The carriage runs a print head along two 10 mm rods and holds all its parts. From the nozzle's axis at rod height (y along the rods, z up, mm), it meets: rods at x ±36, their distance scattering by 0.12, with slit 19 × 29 ball bushings, which a tight seat closes to no play, and whose circlips stand 19.5 apart; a 6 mm belt at x -9, z -6; the feed motor's face at x 11, y 6.2, z -47, with an idler's 5 mm pivot and 30 N spring; the hot end's groove, 12 diameter, z -98 to -92, and the shroud that clamps it from the other side with screws at y ±11.5, z -95; a 40 mm blower at x 22, z -91; an 8 mm probe at x 41; a wiring board at x 14.5, z 5, holes y ±21; a chain end at x -39, y -12, z 45; a 6 × 3 magnet at x -42, y -39, z 32, for the Y sensor on an end block whose top is at z 27; a filament coupler on top. It travels 355 between end blocks 425 apart, within x ±55, under 1 kg of tooling, 62 N of belt pull and 75 N of filament push, near a 240 °C heater; ten yearly.

So many parts have to line up with one nozzle that I make the carriage a single printed piece in PA12 and machine only what guides it.

An 8 mm deck, 80 × 64 mm, leaves 361 mm of travel. Two bushings at y ±17 on the right rod do the guiding, in seats reamed to 18.97 mm. The third only keeps the head from turning. It lies between milled flats 18.97 mm apart and can shift 0.3 mm sideways, which covers the rods' scatter. Circlips hold all three.

Seven teeth grip each end of the belt. Below the deck, a 4 mm wall with two ribs takes the motor, and a 2.4 mm bore guides the filament on both sides of the feed wheel.

The hot end's collar rests on a rib in the groove, so the filament's push goes straight into the body. A duct with 1.5 mm walls aims the blower's air at the nozzle's tip. Drawn by the inner outline's rule, the outer corner at x 32.5 would thin the wall to 0.6 mm at the outside of the elbow, so the duct has it 3 mm lower, which keeps at least 1.5 mm there. Its mouth is close to the heater and needs a hot test.

CAD program (CadQuery, mm):

```python
"""Carriage. The origin is on the floor under the nozzle, so that the rods' height, the brief's z = 0, is z = 245 here. Deck with bushing rings, belt slot, chain post and board posts above; feed motor wall, filament guides, hot end seat, print cooling duct and probe clamp below."""

import math
import cadquery as cq

X, Y, Z = cq.Vector(1, 0, 0), cq.Vector(0, 1, 0), cq.Vector(0, 0, 1)
SIDES = (-1, 1)
P = 45
FOOT_H = 20
BASE_TOP = FOOT_H + P
BED_T = 5
FILM_T = 0.2
JACK_L = 8
BED_Z = BASE_TOP + JACK_L - BED_T
BED_TOP = BED_Z + BED_T + FILM_T
PRESS = 0.03  # printed seats are reamed so much under the steel that goes in, which takes out the play; circlips hold it
MAGNET_D = 6
MAGNET_POCKET = 6.1
MAGNET_L = 3
NEMA = 42.3
NEMA_HOLES = 31
NEMA_PILOT = 22
NEMA_CORNERS = [(a * NEMA_HOLES / 2, b * NEMA_HOLES / 2) for a, b in ((1, 1), (-1, -1), (1, -1), (-1, 1))]
SLIT = 1
SLIDER_Z = (217, 272)
BUSH_D = 19
BEAM_Z = 245
Y_ROD_X = 36
BELT_X, BELT_W, BELT_T, PULLEY_R = -9, 6, 1.4, 6.1  # GT2, 20 teeth
MOTOR_WALL = 4
Y_HOME = (-42, 39)
Y_CHAIN, Y_CHAIN_LINKS, Y_CHAIN_Z = (20, 22, 13), (13, 5, 7), 290  # it bends on eight diameters of its cables
Y_CHAIN_R = Y_CHAIN[0] / 2 / math.sin(math.pi / 2 / Y_CHAIN_LINKS[1])
Y_CHAIN_SCREWS = (4.5, 14)
LUG_X, LUG_T = Y_CHAIN_R + Y_CHAIN[2] / 2, 10
CARRIAGE_L = 64
DECK_Z = (225, 233)
RING_D = 26
RING_L = 19.2
GUIDE_BUSHES, FLOATING_BUSH = [(Y_ROD_X, -17), (Y_ROD_X, 17)], (-Y_ROD_X, 0)
Y_BUSHES = [*GUIDE_BUSHES, FLOATING_BUSH]
BUSH_FLOAT = 0.3
SLOT_LEAD_IN = 0.5
CHAIN_PIN_Y = 2
FILAMENT_D = 1.75
WHEEL_ROOT_R = 5.3
FEED_X, FEED_Y, FEED_Z = 11, WHEEL_ROOT_R + FILAMENT_D / 2, 198
PIVOT = (FEED_Y - NEMA_HOLES / 2, FEED_Z - NEMA_HOLES / 2)
SUNK_SCREW = (PIVOT[0], FEED_Z + NEMA_HOLES / 2)  # behind the lever
LEVER_W = 13
LEVER_T = 10
LEVER_TOP = 217
LEVER_OPEN = 5
PIVOT_D = 5
SPRING_D = 7.5
SPRING_L = 11
SPRING_Z = 211
SPRING_POCKET = 2
SPRING_Y = PIVOT[0] - LEVER_T / 2 + SPRING_POCKET
COUPLER_Z = 256
COUPLER_THREAD = 12
COUPLER_PILOT = 4.2
TERMINAL, LEAD_NOTCH = (14.5, 0, 250), (2, 23, -25.5)
TIP_Z = BED_TOP + 20.1
BREAK_Z = TIP_Z + 12.5
BREAK_LOW = 6
BREAK_NECK = 3
LEAD_IN = 0.6
COOLER_Z = BREAK_Z + BREAK_LOW + BREAK_NECK
COOLER_L = 42
COLLAR_D = 16
NECK_D = 12
NECK_Z = (32, 38)
NECK_PLAY = 0.3
COLLAR_Z = 29
CLAMP_Z = COOLER_Z + sum(NECK_Z) / 2
CLAMP_SCREW_Y = 11.5
SHROUD_W = 34
BLOWER, BLOWER_T, BLOWER_HOLES, BLOWER_X, BLOWER_Z, BLOWER_WALL = 40, 10, 35, 22, 154, 7
BLOWER_SCREWS = [(s * BLOWER_HOLES / 2, s * BLOWER_HOLES / 2) for s in SIDES]
DUCT_W, DUCT_WALL, MOUTH_X, MOUTH_H, MOUTH_AIM = 26, 1.5, 19.5, 4, 15  # the mouth looks at the nozzle's tip
PROBE_X = 41
PROBE_D = 8
PROBE_LUG = 6.5
PROBE_LUG_Z = (110, 122)
PROBE_SCREW = (PROBE_X + PROBE_LUG, 8.5, sum(PROBE_LUG_Z) / 2)
BOARD_T = 1.6
TERMINAL_HOLES = (-21, 21)


def block(xs, ys, zs):
    size = [abs(b - a) for a, b in (xs, ys, zs)]
    return cq.Workplane("XY").box(*size, centered=False).translate((min(xs), min(ys), min(zs)))


def bosses(d, spots, way, length):
    return cq.Workplane("XY").newObject([cq.Solid.makeCylinder(d / 2, length, cq.Vector(at), way) for at in spots])


def holes(d, mouths, way, depth, lead_in=0):
    tools = bosses(d, mouths, way, depth)
    if lead_in:
        tools = tools.add([cq.Solid.makeCone(d / 2 + lead_in, d / 2, lead_in, cq.Vector(at), way) for at in mouths])
    return tools


PILOT = {2.2: 1.7, 2.9: 2.3, 4.2: 3.3}  # for thread-forming screws


def neck_seat():
    """The groove mount's room, for the carriage and the shroud. The collar bears on the rib, where the filament pushes it; there is play over the collar and under the rib."""
    return (
        holes(NECK_D, [(0, 0, COOLER_Z)], Z, COOLER_L)
        .union(holes(COLLAR_D + 0.4, [(0, 0, COOLER_Z + NECK_Z[1])], Z, COOLER_L - NECK_Z[1] + NECK_PLAY))
        .union(holes(COLLAR_D + 0.4, [(0, 0, COOLER_Z)], Z, NECK_Z[0] + NECK_PLAY))
    )


FLAG_Z, FLAG_L = SLIDER_Z[1] + BOARD_T + 3.8, 7
FLAG = (Y_HOME[0], -CARRIAGE_L / 2 - FLAG_L, FLAG_Z)
TERMINAL_POSTS = [(TERMINAL[0], TERMINAL[1] + u, TERMINAL[2]) for u in TERMINAL_HOLES]
SLOT_MOUTH, BUSH_SLOT_W = (FLOATING_BUSH[0], FLOATING_BUSH[1] + RING_L / 2, BEAM_Z), BUSH_D - PRESS


def bushing_slot(grow, depth, taper=0):
    """Two bushings on one rod guide the head, and the third only keeps it from turning: it lies between the flats of this slot without play, and its circlips keep it in."""
    width = BUSH_SLOT_W + 2 * grow
    return cq.Workplane("XZ", origin=SLOT_MOUTH).slot2D(2 * BUSH_FLOAT + width, width).extrude(depth, taper=taper)


def duct(grow):
    """Down from the blower, and round an elbow toward the nozzle's tip."""
    near, far, top, half = BLOWER_X + 1 - grow, BLOWER_X + BLOWER_T - 1 + grow, BLOWER_Z - BLOWER / 2, MOUTH_H / 2 + grow
    elbow = [(far, half + 1 - 2 * grow), (far - 4, -half), (MOUTH_X, -half), (MOUTH_X, half), (near, half)]  # the outer corner lies lower, to keep the wall's thickness round the elbow
    points = [(near, top), (far, top), *[(x, TIP_Z + x * math.tan(math.radians(MOUTH_AIM)) + off) for x, off in elbow]]
    return cq.Workplane("XZ").polyline(points).close().extrude(DUCT_W / 2 + grow, both=True)


half, wall, cooler_top = CARRIAGE_L / 2, FEED_X - MOTOR_WALL, COOLER_Z + COOLER_L
spring_wall, belt_z, rib = SPRING_Y - SPRING_L + SPRING_POCKET, BEAM_Z - PULLEY_R, NEMA / 2 + 2
lever_stop = PIVOT[0] - LEVER_T / 2 * math.cos(math.radians(LEVER_OPEN)) - (LEVER_TOP - PIVOT[1]) * math.sin(math.radians(LEVER_OPEN))

carriage = (
    cq.Workplane("XY", origin=(0, 0, DECK_Z[0]))
    .rect(2 * Y_ROD_X + 8, CARRIAGE_L)
    .extrude(DECK_Z[1] - DECK_Z[0])
    .edges("|Z")
    .fillet(3)
    .union(bosses(RING_D, [(x, y - RING_L / 2, BEAM_Z) for x, y in Y_BUSHES], Y, RING_L))
)
for x, y in Y_BUSHES:
    carriage = carriage.union(block((x - math.copysign(10, x), x + math.copysign(4, x)), (y - RING_L / 2, y + RING_L / 2), (DECK_Z[1], BEAM_Z)))

# seven teeth grip each end of the belt
teeth = cq.Workplane("XY", origin=(BELT_X - 0.25, 0, belt_z - 0.3)).rarray(1, 2, 1, 14).box(BELT_W + 0.5, 0.8, 0.6)
carriage = (
    carriage.union(block((BELT_X - 3.5, 0), (-14, 14), (DECK_Z[1], belt_z + 3.5)))
    .union(bosses(10, [(0, 0, DECK_Z[1])], Z, COUPLER_Z - DECK_Z[1]))
    .cut(block((BELT_X - 3.5, BELT_X + BELT_W / 2), (-half, half), (belt_z - BELT_T, belt_z)))
    .union(teeth)
    .union(block((-LUG_X - LUG_T, -LUG_X), (-RING_L / 2, RING_L / 2), (BEAM_Z, FLAG_Z)))
    .union(block((-LUG_X - LUG_T, -LUG_X), (-half + 14, CHAIN_PIN_Y - 2), (FLAG_Z - 8, Y_CHAIN_Z + Y_CHAIN[1] / 2)))
    .union(block((-LUG_X - LUG_T, -LUG_X), (FLAG[1], -half + 14), (FLAG_Z, FLAG_Z + 8)))  # the arm of the Y sensor's magnet
    .union(bosses(MAGNET_D + 5, [FLAG], Z, 8))
    .union(bosses(7, TERMINAL_POSTS, -Z, TERMINAL[2] - DECK_Z[1]))
    .union(block((wall, FEED_X), (FEED_Y - rib - 1.5, FEED_Y + rib + 1.5), (FEED_Z - NEMA / 2, DECK_Z[0])))
    .union(block((wall, FEED_X), (spring_wall - 4, FEED_Y - rib), (SPRING_Z - 6, DECK_Z[0])))
)
for s in SIDES:  # ribs either side of the motor
    carriage = carriage.union(
        cq.Workplane("XZ", origin=(0, FEED_Y + s * rib, 0))
        .polyline([(FEED_X, FEED_Z - NEMA / 2), (FEED_X + 4, FEED_Z - NEMA / 2), (Y_ROD_X, DECK_Z[0]), (FEED_X, DECK_Z[0])])
        .close()
        .extrude(1.5, both=True)
    )

carriage = (
    carriage.union(block((-4, FEED_X), (-3, 5), (cooler_top, FEED_Z - NEMA / 2)))
    .union(block((-4, wall), (-3, 5), (cooler_top, FEED_Z - 8)))
    .union(block((-4, wall), (-3, 4), (FEED_Z + 8, DECK_Z[0])))
    .union(block((-LEVER_W / 2, wall), (spring_wall - 4, spring_wall), (SPRING_Z - 6, DECK_Z[0])))
    .union(block((-LEVER_W / 2, wall), (spring_wall, lever_stop), (LEVER_TOP - 1.5, DECK_Z[0])))
    .union(block((SLIT / 2, BLOWER_X), (-SHROUD_W / 2, SHROUD_W / 2), (COOLER_Z + COLLAR_Z, cooler_top + 4)))
    .union(block((wall - 2, FEED_X), (-SHROUD_W / 2, SHROUD_W / 2), (cooler_top, FEED_Z - NEMA / 2)))
    .union(block((BLOWER_X - BLOWER_WALL, BLOWER_X), (-BLOWER / 2, BLOWER / 2), (BLOWER_Z - BLOWER / 2 - 4, BLOWER_Z + BLOWER / 2)))
    .union(duct(DUCT_WALL))
    .cut(duct(0))
    .cut(holes(PILOT[2.2], [(BLOWER_X, y, BLOWER_Z + z) for y, z in BLOWER_SCREWS], -X, BLOWER_WALL))
    .union(block((PROBE_X - PROBE_LUG, PROBE_X + PROBE_LUG), (-PROBE_LUG, PROBE_SCREW[1] + 4), PROBE_LUG_Z))
    .union(block((BLOWER_X + BLOWER_T, PROBE_X), (-PROBE_LUG, PROBE_SCREW[1] + 4), PROBE_LUG_Z))
    .cut(block((PROBE_X - SLIT / 2, PROBE_X + SLIT / 2), (0, PROBE_SCREW[1] + 4), PROBE_LUG_Z))
    .cut(holes(PROBE_D + 0.2, [(PROBE_X, 0, PROBE_LUG_Z[0])], Z, PROBE_LUG_Z[1] - PROBE_LUG_Z[0], 0.5))
    .cut(holes(3.4, [PROBE_SCREW], -X, PROBE_LUG))
    .cut(holes(PILOT[2.9], [PROBE_SCREW], -X, 14))
    .cut(neck_seat())
    .cut(holes(PILOT[2.9], [(SLIT / 2, s * CLAMP_SCREW_Y, CLAMP_Z) for s in SIDES], X, 11))
    .cut(holes(BUSH_D - PRESS, [(x, y - RING_L / 2, BEAM_Z) for x, y in GUIDE_BUSHES], Y, RING_L, 0.5))
    .cut(bushing_slot(0, RING_L))
    .cut(bushing_slot(SLOT_LEAD_IN, SLOT_LEAD_IN, 45))
    .cut(holes(NEMA_PILOT + 0.4, [(FEED_X, FEED_Y, FEED_Z)], -X, MOTOR_WALL, 0.3))
    .cut(holes(3.4, [(FEED_X, FEED_Y + y, FEED_Z + z) for y, z in NEMA_CORNERS], -X, MOTOR_WALL))
    .cut(holes(3.4, [(wall, *SUNK_SCREW)], X, MOTOR_WALL, 1.66))
    .cut(holes(PIVOT_D + 0.3, [(wall, *PIVOT)], X, MOTOR_WALL))
    .cut(holes(2.4, [(0, 0, cooler_top)], Z, COUPLER_Z - cooler_top))
    .cut(holes(2.4, [(0, 0, FEED_Z - 8)], -Z, 2, LEAD_IN))
    .cut(holes(COUPLER_PILOT, [(0, 0, COUPLER_Z)], -Z, COUPLER_THREAD + 1, 0.3))
    .cut(holes(SPRING_D + 0.5, [(0, spring_wall, SPRING_Z)], -Y, SPRING_POCKET))
    .cut(holes(PILOT[2.9], [(-LUG_X, CHAIN_PIN_Y - Y_CHAIN_SCREWS[1], Y_CHAIN_Z + s * Y_CHAIN_SCREWS[0]) for s in SIDES], -X, LUG_T))
    .cut(holes(PILOT[2.9], TERMINAL_POSTS, -Z, 13))
    .cut(holes(MAGNET_POCKET, [FLAG], Z, MAGNET_L))
    .cut(block(LEAD_NOTCH[:2], (-half, LEAD_NOTCH[2]), DECK_Z))
)

result = carriage
```
